- Sprung latch under a 35 mm rail's lower lip; must click on by hand (60 N at most), release by screwdriver from below, and stay in the case when off the rail.
- Datums (mm): case underside, channel floor, centreline; "behind" is towards the rail.
- Channel: 20.4 wide; below 3 up it widens to 22, with shoulders rising outward at 15°.
- Case lips: beside the channel, over slots 1.5 wide, 14.5-27.7 up, undersides 2.1 behind the floor.
- Fitting: through an opening 23.8 wide, 27.7-39.8 up, then down.
- Rail lip: edge 29.0-29.3 up, front face 1 behind the floor, 1 or 1.5 thick.
- Spring: 3 diameter, 2.5 N/mm, 19 free; foot 12 up, axis 1.1 behind the floor. The foot rests on a case peg 2.6 wide, 10-12 up, which stands out to 2.6 behind the floor.
- The rail pulls the latch rearward with 140 N.
- 100,000 a year.

It slides on plastic and steel and needs springy legs, so acetal suits it, injection moulded.

The nose reaches 31.5 mm up. Its ramp, 2.5 mm high over 2.15 mm deep, lets the lip push it down 2.5 mm at most. With friction of 0.2 that takes about 45 N. Behind the lip, a sloping wedge takes up either thickness. With 140 N at the nose's tip, its 20 × 1.6 mm section sees about 23 MPa, against some 65 at yield.

Wings 1.5 mm wide run under the case lips and stop the slider after 3.5 mm of travel. The lip ends take the load on an edge and may mark.

Two legs, 2 mm wide and 18 mm long, end in barbs raked to match the shoulders, so the spring pulls them deeper. Pinching them in by 0.6 mm strains them under 1%. The spring's pocket ends 27 mm up, giving 10 N at rest. A 6 × 3 mm eye below the case takes the screwdriver.

The model, in CadQuery:

```python
"""Rail slider; z = 0 is the case's underside, and y = 0 the slider's front face, 0.15 behind the channel's floor."""

from math import radians, tan
import cadquery as cq

BODY_DEPTH = 78
PLAY = 0.2
BARB = 0.6
RAIL_Z = 28.7
RAIL_DEEP = 3.2
RAIL_SLOT = 1.6
RAIL_Y = BODY_DEPTH - RAIL_DEEP
SLIDER_W, SLIDER_T, SLIDER_PLATE, SLIDER_PLAY, SPINE_W = 20, 4, 1.8, 0.3, 6.4
CATCH_REACH, CATCH_RAMP, CATCH_LAND, CATCH_TIP, NOSE_T = 2.8, 2.5, 1.4, 0.4, 5
HEAD_Z = 27
BARB_Z = 3
BARB_RAKE = 15
LEG_W = 2
LEG_L = 18
LIP_W = 1.5
CHANNEL_SUNK = 1
POCKET_DEEP = 2.8
EYE_Z, EYE_W, EYE_H, EYE_BAR, EYE_SIDE = -4, 6, 3, 3, 2
SPRING_D = 3
CHANNEL_W = SLIDER_W + 2 * PLAY
CHANNEL_Y = RAIL_Y - CHANNEL_SUNK
SLIDER_Y = CHANNEL_Y + SLIDER_PLAY / 2
BACK_UP = (True, False, False)
DRAFT = 1


def row(count, pitch, centre=0):
    return [centre + (n - (count - 1) / 2) * pitch for n in range(count)]


def across(y):
    """The plane (x, z) at depth y, facing the front."""
    return cq.Workplane("XZ", origin=(0, y, 0))


def barb_face(x):
    """A point of the raked face on which the slider's barb hooks, so that the spring draws it deeper."""
    return x, BARB_Z + (x - CHANNEL_W / 2) * tan(radians(BARB_RAKE))


def flared(y, x, z, width, height, amount):
    """A rectangular core standing on (x, z) at depth y, which widens by the draft along its way."""
    flare = 2 * abs(amount) * tan(radians(DRAFT))
    return (
        across(y)
        .center(x, z + height / 2)
        .rect(width, height)
        .workplane(offset=amount)
        .rect(width + flare, height + flare)
        .loft(ruled=True)
    )


edge, tip, land = SLIDER_W / 2, RAIL_Z + CATCH_REACH, RAIL_Y + RAIL_SLOT - SLIDER_Y
barb, wing, bay = edge + PLAY + BARB, edge + LIP_W, edge - SLIDER_PLATE - SPINE_W / 2

# plate with two barbed legs and two wings
side = [(edge - PLAY, 0), (barb, BARB_Z - 0.5), barb_face(barb), barb_face(edge), (edge, LEG_L), (wing, LEG_L),
        (wing, RAIL_Z - PLAY)]
slider = across(0).polyline(side + [(-x, z) for x, z in reversed(side)]).close().extrude(-SLIDER_PLATE)
slider = slider.cut(
    across(0)
    .pushPoints([(x, 0) for x in row(2, 2 * (edge - LEG_W - 0.5))])
    .slot2D(2 * LEG_L, 1, 90)
    .extrude(-SLIDER_PLATE)
)

# ribs
slider = slider.union(
    cq.Workplane("XY", origin=(0, 0, LEG_L))
    .pushPoints([(x, 0) for x in row(2, SLIDER_W - SLIDER_PLATE)])
    .box(SLIDER_PLATE, SLIDER_T, HEAD_Z - LEG_L, centered=BACK_UP)
)
slider = slider.union(cq.Workplane("XY").box(SPINE_W, SLIDER_T, HEAD_Z, centered=BACK_UP))

# the screwdriver's eye hangs below the case
slider = slider.union(
    across(0)
    .center(0, EYE_Z + EYE_H / 2)
    .rect(EYE_W + 2 * EYE_SIDE, EYE_H + 2 * EYE_BAR)
    .extrude(-SLIDER_T)
    .edges("|Y")
    .fillet(1)
)

# nose: a lead-in, a land that locks, and a wedge that the spring presses on the rail's lip
slider = slider.union(
    cq.Workplane("YZ")
    .polyline([(0, HEAD_Z), (NOSE_T, HEAD_Z), (NOSE_T, tip - CATCH_RAMP), (land + CATCH_TIP, tip), (land, tip),
               (land, tip - CATCH_LAND), (0, RAIL_Z)])
    .close()
    .extrude(edge, both=True)
)

# cored between the ribs
for x in row(2, SPINE_W + bay):
    slider = slider.cut(flared(SLIDER_PLATE, x, HEAD_Z, bay, RAIL_Z - HEAD_Z, -NOSE_T))

# the spring's pocket runs down into the eye
pocket = SPRING_D / 2 + PLAY
pocket_top = pocket - POCKET_DEEP / tan(radians(88))
slider = slider.cut(
    cq.Workplane("XY", origin=(0, 0, HEAD_Z))
    .polyline([(-pocket, 0), (pocket, 0), (pocket_top, POCKET_DEEP), (-pocket_top, POCKET_DEEP)])
    .close()
    .extrude(EYE_Z + EYE_H - HEAD_Z)
)
slider = slider.cut(flared(SLIDER_T, 0, EYE_Z, EYE_W, EYE_H, SLIDER_T))

result = slider
```
